On one side of a grapple's mounting bracket, the free end of each carrier pin needs a longer seat than the 20 mm side plate offers. The pin is 79.85 mm in diameter and ends 43 mm outside the plate's outer face; the plate has an 80 mm hole in line with it and a rounded end of 98 mm radius about the same centre. This side carries up to 120 kN, in dirt and rain, the pin is driven out for service, and 240 seats are needed a year.

A plain ring does this. It is turned from S355, which welds readily to the side plate.

At 40 mm long it covers the pin almost to its end. The last 3 mm stand proud, so the pin's chamfer lies outside the seat and its end can be struck. If the ring alone took the side's 120 kN, the pressure would be 120,000 / (80 × 38) = 39 MPa; the plate shares it.

The outside is 140 mm. That gives a 30 mm wall, and leaves 28 mm of the plate's rounded end free for a fillet weld all round.

The bore is 80 mm and is finished in line with the plate after welding. A 1 mm chamfer at both mouths leads the pin in.

The model, in build123d:

```python
"""Bracket boss."""

import math
from build123d import *

def outline(*steps):
    """A face through points; a pair of points is an arc through the first to the second."""
    with BuildSketch() as shape:
        with BuildLine():
            here = steps[0]
            for step in (*steps[1:], steps[0]):
                arc = isinstance(step[0], tuple)
                end = step[1] if arc else step
                if arc:
                    ThreePointArc(here, *step)
                elif math.dist(here, end) > 1e-6:
                    Line(here, end)
                here = end
        make_face()
    face = shape.face()
    return face if face.normal_at().Z > 0 else -face


def half_section(points):
    """The (radius, z) section of a turned piece."""
    return Plane.XZ * outline(*points)


def ring_section(inside, outside, length, edge=0):
    """Section of a ring, with chamfers at both mouths of its bore."""
    r, rim = inside / 2, outside / 2
    return half_section([(r + edge, 0), (rim, 0), (rim, length), (r + edge, length), (r, length - edge), (r, edge)])


BORE_D = 80
LEAD_IN = 1
BRACKET_BOSS_D = 140
BRACKET_BOSS_L = 40
inside = BORE_D
outside = BRACKET_BOSS_D
length = BRACKET_BOSS_L
edge = LEAD_IN

with BuildPart() as piece:
    revolve(ring_section(inside, outside, length, edge), Axis.Z)

result = piece.part
```
